The strut fixes to the lid and to the frame with one of these at each end, so we need 200,000 a year.

Work from the ball's centre. The ball is 10 mm and sits in a plastic pocket whose face is 5.8 mm below the centre, with an opening 10.4 mm wide that flares to 11.4 mm. Two spring tips hold the ball from below; their nearest edges are about 3.5 mm from the stud's axis and 3.5 mm below the centre. The stud must turn freely and tilt at least 10° any way.

The bracket's face is at 12 mm. It is 3 mm steel with a 9 mm hole, and takes an M8 washer and nut, 1.6 and 6.8 mm thick. Fitters hold the stud with a 13 mm spanner from the strut's side. The strut pushes across the stud with up to 172 N at the ball's centre. The cab is damp.

One headed piece of 23MnB4 replaces a ball, a pin and a nut. It is trimmed to the hexagon, its M8 thread is rolled, its neck is turned, and it is hardened and coated so that the ball wears well.

Tilt decides the neck. Behind the ball it narrows to 5.2 mm, with a 0.8 mm radius, then widens as a cone at 32° to the axis. That gives 15° before it meets the pocket's mouth. When the stud leans toward a spring tip, the neck's radius starts to push that tip back at about 9°. At the narrowest point, 4.7 mm from the centre, 172 N gives 0.81 N m and about 60 MPa.

The hexagon is 13 mm across flats and 2.5 mm thick, and its far face seats on the bracket at 12 mm. There the moment is 2.1 N m, or 78 MPa on the thread's 6.47 mm root.

The shank is 13 mm long; bracket, washer and nut need 11.4 mm. The thread starts one pitch below the seat, inside the bracket. The tip has a 0.9 mm chamfer to start the nut.

The model, in CadQuery:

```python
"""Ball stud. Ball centre at the origin, thread toward -z."""

from math import cos, radians, sin, sqrt, tan
import cadquery as cq

BALL_D, NECK_ANGLE, NECK_R = 10, 32, 0.8
CONE_END, HEX_AT, HEX_T, HEX_AF, HEX_D, HEX_CHAMFER = 8.8, 9.5, 2.5, 13, 14.8, 0.5
STUD_D, STUD_P, STUD_L, STUD_CHAMFER = 8, 1.25, 13, 0.9
HOLLOW_D, HOLLOW_DEPTH = 2.6, 0.5
CHAMFER = 0.3  # radius of the fillet between shank and hexagon


def roll_blank(d, pitch):
    """The diameter on which a thread is rolled."""
    return d - 0.65 * pitch


STUD_TIP = HEX_AT + HEX_T + STUD_L
NECK_APEX = BALL_D / 2 / tan(radians(NECK_ANGLE)) - CONE_END

ball, seat, root = BALL_D / 2, -HEX_AT - HEX_T, roll_blank(STUD_D, STUD_P) / 2

# centre of the neck fillet, which touches both the ball and the cone
nx, nz = cos(radians(NECK_ANGLE)), sin(radians(NECK_ANGLE))  # normal of the cone
across = NECK_APEX * nz + NECK_R
along = sqrt((ball + NECK_R) ** 2 - across**2)
neck_x, neck_z = across * nx + along * nz, across * nz - along * nx
on_ball = ball / (ball + NECK_R)

stud = (
    cq.Workplane("XZ")
    .moveTo(0, HOLLOW_DEPTH - STUD_TIP)
    .lineTo(HOLLOW_D / 2, -STUD_TIP)
    .lineTo(STUD_D / 2 - STUD_CHAMFER, -STUD_TIP)
    .lineTo(STUD_D / 2, STUD_CHAMFER - STUD_TIP)
    .lineTo(STUD_D / 2, seat - STUD_P)
    .lineTo(root, seat - STUD_P)
    .lineTo(root, seat - CHAMFER)
    .tangentArcPoint((CHAMFER, CHAMFER))
    .lineTo(HEX_AF / 2, seat)
    .lineTo(HEX_D / 2, seat + HEX_CHAMFER)
    .lineTo(HEX_D / 2, -HEX_AT - HEX_CHAMFER)
    .lineTo(HEX_AF / 2, -HEX_AT)
    .lineTo(ball, -HEX_AT)
    .lineTo(ball, -CONE_END)
    .lineTo(neck_x - NECK_R * nx, neck_z - NECK_R * nz)
    .tangentArcPoint((neck_x * on_ball, neck_z * on_ball), relative=False)
    .threePointArc((ball, 0), (0, ball))
    .close()
    .revolve(360, (0, 0), (0, 1))
)

hexagon = (
    cq.Workplane("XY")
    .polygon(6, HEX_AF / cos(radians(30)))
    .extrude(2 * STUD_TIP, both=True)
)

result = stud.intersect(hexagon)
```
